Grass winds itself round any bare shaft on a mower, and this part keeps it off the spindle between a motor housing and the blade disc below. Going down from the housing's flat underside: a hub 34 mm across begins at 2 mm and turns at 3,000 rpm; a retention screw enters it radially at 7 mm and must stay within reach of a 3 mm hex key; the disc's top lies at 12 mm. Four M4 button screws, on a 48 mm circle at 45° to the key's direction, come up from below through the housing into the motor, and may hold this part too. Wet clippings and small stones strike it, and the makers need 2,500 a year.

The motor's own four screws can hold the guard, so it needs no fasteners of its own. It is a shallow upturned cup, 62 mm across and 10.5 deep, which leaves 1.5 mm above the spinning disc: a narrow gap for grass to enter.

The 2 mm roof has a 36 mm opening, 1 mm clear of the hub all round. The screw heads sit inside the cup, clear of both the hub and the wall.

A slot in the wall, 8 to 9 mm wide, lets the key reach the retention screw. It is open at the foot and widens downward, so the mould's core forms it and no slide is needed. The walls have draft the same way.

PA6 with 30% glass takes knocks from stones and creeps little under the screws, which clamp the motor through it. Injection moulding fits 2,500 a year.

The model, in build123d:

```python
"""Hub guard."""

from functools import cache
from math import cos, radians, sin
from build123d import *

CLEAR = {3: 3.4, 4: 4.5, 5: 5.5, 6: 6.6}  # clearance holes
DISC_Z = 4
DISC_T = 5
DISC_TOP = DISC_Z + DISC_T
CUP_D = 60
CUTTER_HUB = (34, 19)
CASE_Z = 21
CUTTER_PCD = 48


def ring(count, pcd, start=0):
    return [(pcd / 2 * cos(radians(start + 360 * k / count)), pcd / 2 * sin(radians(start + 360 * k / count))) for k in range(count)]


def half_section(points):
    """The face to revolve about z, from (radius, z) corners."""
    return Face(Wire.make_polygon([(r, 0, z) for r, z in points]))


GUARD_WALL, GUARD_FOOT = 2, DISC_TOP + 1.5


def guard_slot():
    top = CASE_Z - GUARD_WALL - 1
    return Face(Wire.make_polygon([(-4.5, GUARD_FOOT), (4.5, GUARD_FOOT), (4, top), (-4, top)]))


@cache
def make_hub_guard():
    """Keeps grass off the shaft; the key reaches the retention screw through its slot. The housing's underside lies at z = 21, and z points up."""
    r, roof = CUP_D / 2 + 1, CASE_Z - GUARD_WALL
    with BuildPart() as guard:
        revolve(half_section([(CUTTER_HUB[0] / 2 + 1, CASE_Z), (CUTTER_HUB[0] / 2 + 1.1, roof), (r - GUARD_WALL, roof), (r - GUARD_WALL + 0.3, GUARD_FOOT), (r + 0.3, GUARD_FOOT), (r, CASE_Z)]), Axis.Z)
        extrude(Plane.XZ * guard_slot(), r + 2, dir=(0, 1, 0), mode=Mode.SUBTRACT)
        with Locations(*ring(4, CUTTER_PCD, 45)):
            Hole(CLEAR[4] / 2)
    return guard.part


result = make_hub_guard()
```
